One toothed belt in a robot's wrist needs a tensioner, and there's hardly any room for it. The belt is 9 mm wide and runs from 2.7 to 11.7 mm above the floor of a pocket in the aluminium fork. A cover closes the pocket at 21 mm.

Two ball bearings, 12 × 21 × 5 mm, side by side, press on the belt's back as a roller. You design what they sit on. It stands on the pocket's floor and is held by a single M3 screw, whose thread we'll place to suit. Its head is 5.5 mm wide and 3 mm high.

The roller has to move at least 2.5 mm each way across the belt, be set with an ordinary spanner, and then stay put under about 100 N. Oil mist may get in. One per robot, so 300 a year.

A slide would need a slot and a guide. A pin with its screw hole off centre needs neither: turning it round the screw moves the roller. A 3.2 mm offset gives 3.2 mm each way and still leaves 1.2 mm of steel beside the 3.2 mm hole.

It is turned from steel C45. The 12 mm seat is ground for a press fit, and the bearings sit from 2.2 to 12.2 mm, which covers the belt. A 14.5 mm head keeps them from creeping off, and two flats 12 mm apart take the spanner. At 15 mm long, with the screw's head on top, it stays 3 mm below the cover.

The belt tries to turn it with 100 N × 3.2 mm = 0.32 N m. With 2 kN of clamping, friction at the floor holds about 2,000 × 0.15 × 3 mm = 0.9 N m.

The model, in build123d:

```python
"""Eccentric."""

import math
from collections import namedtuple
from build123d import *

X, Y, Z = Vector(1, 0, 0), Vector(0, 1, 0), Vector(0, 0, 1)
GRIP = 0.006
FLAT = 0.4  # how deep a shaft is ground off for a set screw
Recess = namedtuple("Recess", "name face w h r depth rim fit lead", defaults=(0, False, 0))
Holes = namedtuple("Holes", "name face spots d depth kind sink pitch point", defaults=("drill", None, 0, 140))
Funnel = namedtuple("Funnel", "name face d depth size")
Turned = namedtuple("Turned", "start outside inside edge grooves flats", defaults=((), 0.5, (), ()))


def facing(at, out, across=None):
    """The plane at a point that looks toward out; its x runs along the piece's x, or along y if it looks along x."""
    return Plane(origin=at, z_dir=out, x_dir=across or (Y if abs(out.X) > 0.9 else X))


def half_section(points):
    """The face to revolve about Z, from (diameter, z) corners."""
    points = [p for k, p in enumerate(points) if math.dist(p, points[k - 1]) > 1e-6]
    return Face(Wire.make_polygon([(d / 2, 0, z) for d, z in points]))


def outline(start, steps, chamfer_size, sign=1):
    """The (diameter, z) corners of an outside (sign 1) or a bore (sign -1), with every sharp edge chamfered."""
    points, z = [], start
    for k, (*sizes, end) in enumerate(steps):
        first, last = sizes[0], sizes[-1]
        plain = len(sizes) == 1 and first > 0
        before = steps[k - 1][-2] if k else first - sign * 99
        after = steps[k + 1][0] if k + 1 < len(steps) else last - sign * 99
        edge = min(chamfer_size, (end - z) / 3)
        low, high = (min(edge, sign * (first - other) / 2) if plain else 0 for other in (before, after))
        points += [(first - 2 * sign * low, z), (first, z + max(low, edge))] if low > 0 else [(first, z)]
        points += [(last, end - max(high, edge)), (last - 2 * sign * high, end)] if high > 0 else [(last, end)]
        z = end
    return [p for k, p in enumerate(points) if not k or math.dist(p, points[k - 1]) > 1e-6]


def turn(shape):
    """Adds a turned body to the part being built."""
    bore = outline(shape.start, shape.inside or [(0, shape.outside[-1][-1])], shape.edge, -1)
    revolve(half_section(outline(shape.start, shape.outside, shape.edge) + bore[::-1]), Axis.Z)
    for d, low, high in shape.grooves:
        revolve(half_section([(d, low), (d + 20, low), (d + 20, high), (d, high)]), Axis.Z, mode=Mode.SUBTRACT)
    for d, low, high in shape.flats:
        with Locations((d / 2 - FLAT, 0, low)):
            Box(1, d, high - low, align=(Align.MIN, Align.CENTER, Align.MIN), mode=Mode.SUBTRACT)


def oblong(face, w, h, r):
    """A rectangle with round corners on a plane; a circle or a slot where the corners take all."""
    with BuildSketch() as shape:
        if w == h == 2 * r:
            Circle(r)
        elif h == 2 * r:
            SlotOverall(w, h)
        elif r:
            RectangleRounded(w, h, r)
        else:
            Rectangle(w, h)
    return face * shape.face()


def drilled_depth(holes):
    """How deep the drill's full diameter goes."""
    return holes.depth + {"drill": 0, "tap": 2.5 * holes.pitch, "ream": 1.5}[holes.kind]


def drill_size(holes):
    return round({"drill": holes.d, "tap": holes.d - holes.pitch, "ream": holes.d - 0.2}[holes.kind] * 20) / 20


def machine(cuts):
    """Cuts recesses and holes out of the part being built."""
    for cut in cuts:
        if isinstance(cut, Holes):
            drill, deep = drill_size(cut), drilled_depth(cut)
            mouth = [(cut.sink[0], 0), (cut.sink[0], -cut.sink[1]), (cut.d, -cut.sink[1])] if cut.sink else [(cut.d, 0)]
            point = (0, -deep - drill / 2 / math.tan(math.radians(cut.point / 2)))
            tool = Solid.revolve(half_section([(0, 0), *mouth, (cut.d, -cut.depth), (drill, -cut.depth), (drill, -deep), point]), 360, Axis.Z)
            add([cut.face * Pos(*spot) * tool for spot in cut.spots], mode=Mode.SUBTRACT)
        elif isinstance(cut, Funnel):
            add(spun(cut.face, [(cut.d + 2 * cut.size + 1, -cut.depth - 0.5), (cut.d - 2, cut.size + 1 - cut.depth)]), mode=Mode.SUBTRACT)
        elif cut.lead:
            bore = [(0, 0), (cut.w + 2 * cut.lead, 0), (cut.w, -cut.lead), (cut.w, -cut.depth), (0, -cut.depth)]
            add(cut.face * Solid.revolve(half_section(bore), 360, Axis.Z), mode=Mode.SUBTRACT)
        else:
            add(Solid.extrude(oblong(cut.face, cut.w, cut.h, cut.r), cut.face.z_dir * -cut.depth), mode=Mode.SUBTRACT)


def cuts_of(table):
    return [cut for cuts in table.values() for cut in cuts]


def spun(face, points):
    """A body of revolution about a plane's normal, from (diameter, z) corners between two points on the axis."""
    return face * Solid.revolve(half_section([(0, points[0][1]), *points, (0, points[-1][1])]), 360, Axis.Z)


def plan(x, y, z):
    """The level plane through a point."""
    return facing((x, y, z), Z)


IDLER_THROW = 3.2
ECCENTRIC_HEAD = 12.2
ECCENTRIC_LENGTH = 15
ECCENTRIC = Turned(0, [(12 + GRIP, ECCENTRIC_HEAD), (14.5, ECCENTRIC_LENGTH)], edge=0.3)
ECCENTRIC_CUTS = {"flats": [Recess("spanner flat", plan(0, v * 10, ECCENTRIC_LENGTH), 20, 8, 3, ECCENTRIC_LENGTH - ECCENTRIC_HEAD - 0.6) for v in (1, -1)],
                  "screw": [Holes("eccentric hole", plan(0, 0, ECCENTRIC_LENGTH), [(IDLER_THROW, 0)], 3.2, ECCENTRIC_LENGTH + 0.5)]}
shape = ECCENTRIC
cuts = ECCENTRIC_CUTS

with BuildPart() as piece:
    turn(shape)
    machine(cuts_of(cuts or {}))

result = piece.part
```
